- Clear window of a position lamp at the end of a drone's arm. It must be seen from the side as well as from straight ahead.
- It fills an opening in a housing wall 2 mm thick. The opening is 26.1 mm high and narrows from 39.2 mm at its foot to 38.2 mm at the top.
- The opening's foot is open and stands on a flat metal deck.
- The lens goes in from behind and must not be able to fall out forward.
- An LED board, 40 × 26 × 1.6 mm, is glued to its back. Six LEDs stand 2 mm proud, within 25 × 15 mm.
- It may stand up to 15 mm out of the wall.
- Sun, grit, crop chemicals, hosing.
- Quantity: 4,000 a year.

Light has to leave sideways, so the lens is a shallow box rather than a flat pane. It stands about 10 mm out of the wall, and its sides glow as well as its face. Polycarbonate is clear and takes knocks from grit; at 4,000 a year it is moulded. Left bare it would fall short of the brief: sun yellows it, grit scratches it, and solvents in crop sprays craze it. So it is a UV-stabilised grade, with a silicone hard coat, as on car headlamps, on everything in front of the flange; the flange stays bare for its bond.

- The body is 38 × 26 mm, which leaves 0.1 mm at each side at the top of the opening.
- A 1.8 mm flange reaches 2.5 mm past the body at both sides and the top. It bears on the wall's inner face and keeps the lens from falling out. There is none at the foot, where the deck is in the way. Alone it wouldn't keep a hose jet from pushing the lens back into the housing. The flange overlaps the wall by 1.9 mm or more, and is bonded to it there, along both sides and the top, with a neutral-cure silicone that suits polycarbonate; this also closes the gap at the sides and the top. The bond covers about 200 mm² and at a cautious 0.5 N/mm² holds 100 N, while a hose jet of 20 L/min at 20 m/s pushes with 7 N. The foot only stands on the deck, and gets a bead of the same silicone, laid from the front once the housing is in place, to keep the hose's water out.
- The hollow leaves a 2 mm face and walls of about the same thickness, so the part cools evenly. It also gives the LEDs their room.
- Sides inside and out lean by 6°, which releases them without scuffing.
- The gate is on the flange, out of sight behind the wall.

CAD program (build123d, mm):

```python
"""Lamp lens, drawn lying on its back: y runs up from the deck, z out of the lamp housing's wall.

The flange lies behind the wall, with its front face at z = 0, and is bonded to it with neutral-cure silicone.
UV-stabilised polycarbonate, with a silicone hard coat on everything in front of the flange.
"""

from build123d import *

CUT = Mode.SUBTRACT


def outline(points, r=0):
    """A polygon; a third figure in a point is that corner's own radius."""
    with BuildSketch() as sketch:
        Polygon(*[p[:2] for p in points], align=None)
        for p in points:
            if radius := p[2] if len(p) > 2 else r:
                fillet(sketch.vertices().sort_by_distance(p[:2])[0], radius)
    return sketch.sketch


def oblong(x0, x1, y0, y1, r=0):
    return outline([(x0, y0), (x1, y0), (x1, y1), (x0, y1)], r)


def prism(sketch, start, end, draft=0, plane=Plane.XY):
    """The sketch from start to end along the plane's normal; it leans in by the draft toward end."""
    solid = Solid.extrude(sketch.face(), (0, 0, end - start))
    if draft:
        walls = [f for f in solid.faces() if f.bounding_box().size.Z > 1e-3]
        solid = solid.draft(walls, Plane.XY, draft if end > start else -draft)
    return plane.location * Pos(0, 0, start) * solid


def pad(sketch, start, end, draft=0, plane=Plane.XY, mode=Mode.ADD):
    add(prism(sketch, start, end, draft, plane), mode=mode)


def pocket(sketch, start, end, draft=0, plane=Plane.XY):
    pad(sketch, start, end, draft, plane, CUT)


lens_size = (38, 26)
lens_flange = 1.8

w, h = lens_size
with BuildPart() as lens:
    pad(oblong(-w / 2 - 2.5, w / 2 + 2.5, 0, h + 2.5, 1), -lens_flange, 0)
    pad(oblong(-w / 2, w / 2, 0, h, 3), 0, 12, 6)
    fillet(lens.edges().group_by(Axis.Z)[-1], 1.5)
    pocket(oblong(-w / 2 + 1.8, w / 2 - 1.8, 2, h - 1.8, 2), -lens_flange, 10, 6)

result = lens.part
```
